We need 40 covers a year to close a wheelchair gearbox and carry two shaft ends. From the axle's axis, x runs outward along the arm, y towards the chassis, z up. The case's face spans x −102 to 50 and z −50 to 61.5; below, it ends at z −24 from x −90 to −52, then slopes to its foot at x −24. The gears' room opens in this face, with a radius of 43.5 mm about the axle and 22.5 mm about (−50.0, 20.3), joined by tangents. The axle's bearing, 30 × 7 mm, brings about 2 kN, and 307 N towards the cover. Another, 22 × 6 mm, at (−50.0, 20.3), brings 0.7 kN. Both start at the joint face. The case has 4 mm pins standing 5 mm proud at (−64, 52) and (−64, −16), and M4 threads at (−82, 50), (−82, −14), (−14, 52), (40, 48) and (42, −38). A chassis plate passes 13.5 mm behind the joint. Grease must stay in, and the sealed joint must open for service.

Two bearings set the thickness. The deeper seat is 7.1 mm, with a 0.5 mm relief behind it so that the inner ring turns free. In 9 mm plate that leaves a closed 1.4 mm floor for the grease; the outer ring's 307 N lands on 1.9 mm beside the seat's wall. The cover then stands 4.5 mm clear of the chassis plate.

Cap heads would nearly fill that gap, so the five M4 screws are countersunk.

Shaft spacing decides how the gears mesh, so both seats are milled in one clamping with the holes for the two pins. The seats are 0.01 mm over the bearings, and let them slide in as the cover goes on. 6061-T6 cuts cleanly, and at 40 a year plate needs no pattern or mould.

Sealant will glue the joint. Two extra M4 threads go right through the cover above the case's rim; screws driven into them jack it off without a lever scarring the face.

The model, in build123d:

```python
"""Gear cover A. The origin lies at the arm's pivot: the axle's axis is at x 210, z -62, and the finished cover's joint face at y 44.5."""

import math
from collections import namedtuple
from build123d import *

AXLE_U = 210
AXLE_W = -62
MODULE = 1.5
WORM_STARTS = 2
WORM_PITCH_D = 16
WORM_WHEEL_TEETH = 24
PINION_TEETH = 20
GEAR_TEETH = 52
LEAD_ANGLE = math.degrees(math.asin(WORM_STARTS * MODULE / WORM_PITCH_D))
WORM_WHEEL_R = WORM_WHEEL_TEETH * MODULE / 2 / math.cos(math.radians(LEAD_ANGLE))
MOTOR_W = -68
LAY_W = MOTOR_W + WORM_PITCH_D / 2 + WORM_WHEEL_R
LAY_U = AXLE_U - math.sqrt(((PINION_TEETH + GEAR_TEETH) * MODULE / 2) ** 2 - (LAY_W - AXLE_W) ** 2)
CASE_FROM = 108
CASE_TO = 260
CASE_TOP = -0.5
CASE_INNER = -44.5
CASE_WALL = 6.5
CASE_FLANGE = 12
FLANGE_HALF = 38
CASE_WAIST = -86
GEAR_ROOM_R = 43.5
COVER_T = 9
COVER_SCREWS = [(128, -12), (128, -76), (196, -10), (250, -14), (252, -100)]
COVER_DOWELS, DOWEL_L, DOWEL_DEPTH = [(146, -10), (146, -78)], 12, 7
COVER_JACKS = [(128, -44), (253, -36)]  # two of the cover's screws, put in here, lift it off its sealant
TIGHT = 0.01  # a journal is this much over its ball bearing's bore, and is pressed in on the bench; a seat is as much over its outside, and lets it slide
BEARINGS = {"6004": (20, 42, 12, 27), "6903": (17, 30, 7, 21.2), "6002": (15, 32, 9, 20.4), "6900": (10, 22, 6, 13.8), "608": (8, 22, 7, 12.6)}
METRIC = {3: (0.5, 5.5, 3, 5.5, 2.4, 4), 4: (0.7, 7, 4, 7, 3.2, 5), 5: (0.8, 8.5, 5, 8, 4.7, 6.2), 6: (1, 10, 6, 10, 5.2, 7), 8: (1.25, 13, 8, 13, 6.8, 9.2), 10: (1.5, 16, 10, 16, 8.4, 11.4)}
LEAD_IN = 0.4  # chamfer at the mouth of each reamed or bored hole
CLEAR = {3: 3.4, 4: 4.5, 5: 5.5, 6: 6.6, 8: 8.5, 10: 10.5}
ON = (Align.CENTER, Align.CENTER, Align.MIN)
X = Vector(1, 0, 0)
Y = Vector(0, 1, 0)
Drilled = namedtuple("Drilled", "at along d depth tap tap_depth pitch ream", defaults=(0, 0, 0, False))


def facing(at, z_dir, x_dir=None):
    """A place at a point, with its z along z_dir."""
    z_dir = Vector(z_dir).normalized()
    return Plane(at, x_dir=x_dir or (X if abs(z_dir.X) < 0.5 else Y), z_dir=z_dir).location


def tapped(at, along, size, depth, through=False, fine=0):
    pitch = fine or METRIC[size][0]
    return Drilled(at, along, round(size - pitch + 0.001, 1), depth if through else depth + 3 * pitch, size, depth, pitch)


def bores(at, along, steps):
    """Holes in line, each from the floor of the one before: (diameter, depth), with True after a bearing's seat."""
    holes = []
    for d, depth, *seat in steps:
        holes.append(Drilled(Vector(at) + along * sum(hole.depth for hole in holes), along, d, depth, ream=bool(seat)))
    return holes


def drill(holes):
    """Cuts these holes in the part that is being built."""
    for hole in holes:
        with Locations(facing(hole.at, hole.along)):
            Cylinder(hole.d / 2, hole.depth, align=ON, mode=Mode.SUBTRACT)
            if hole.tap:
                Cylinder(hole.tap / 2, hole.tap_depth, align=ON, mode=Mode.SUBTRACT)
            if hole.ream:
                Cone(hole.d / 2 + LEAD_IN, hole.d / 2 - LEAD_IN, 2 * LEAD_IN, align=ON, mode=Mode.SUBTRACT)


def outline(points, plane=Plane.XY):
    """A sketch through corners (x, y) or (x, y, radius)."""
    with BuildSketch() as sketch:
        with BuildLine():
            Polyline(*[p[:2] for p in points], close=True)
        make_face()
        for x, y, radius in (p for p in points if len(p) > 2):
            fillet(sketch.vertices().sort_by_distance((x, y, 0))[0], radius)
    face = sketch.face()
    return plane * (face if face.normal_at().Z > 0 else -face)


def seat_of(bearing, play=0):
    _, outside, width, _ = BEARINGS[bearing]
    return outside + TIGHT, width + play, True


CASE_R = GEAR_ROOM_R + CASE_WALL
CASE_SIDE = [(CASE_FROM, CASE_TOP), (CASE_FROM, MOTOR_W - FLANGE_HALF), (CASE_FROM + CASE_FLANGE, MOTOR_W - FLANGE_HALF), (CASE_FROM + CASE_FLANGE, CASE_WAIST, 9), (LAY_U - 2, CASE_WAIST, 9),
             (AXLE_U - 24, AXLE_W - CASE_R, 30), (CASE_TO, AXLE_W - CASE_R, 16), (CASE_TO, CASE_TOP)]


def across(v):
    """The plane of the arm's side view at v."""
    return Plane.XZ.offset(-v)


COVER_SIDE = [(CASE_FROM + CASE_FLANGE, CASE_TOP - 2, 6), *CASE_SIDE[3:-1], (CASE_TO, CASE_TOP - 2, 6)]
COVER_BORES = bores((AXLE_U, CASE_INNER, AXLE_W), -Y, [seat_of("6903", 0.1), (25, 0.5)]) + bores((LAY_U, CASE_INNER, LAY_W), -Y, [seat_of("6900", 0.1), (18, 0.9)])
COVER_DOWEL_HOLES = [Drilled((u, CASE_INNER, w), -Y, 4.02, DOWEL_L - DOWEL_DEPTH + 0.5, ream=True) for u, w in COVER_DOWELS]
COVER_JACK_HOLES = [tapped((u, CASE_INNER, w), -Y, 4, COVER_T, through=True) for u, w in COVER_JACKS]
hand = -1

back = CASE_INNER - COVER_T
with BuildPart() as cover:
    extrude(outline(COVER_SIDE, across(back)), COVER_T, dir=Y)
    drill(COVER_BORES + COVER_DOWEL_HOLES + COVER_JACK_HOLES)
    with Locations(*[facing((u, back, w), -Y) for u, w in COVER_SCREWS]):
        CounterSinkHole(CLEAR[4] / 2, 4.5, COVER_T, 90)
    if hand < 0:
        mirror(about=Plane.XZ, mode=Mode.REPLACE)

result = cover.part
```
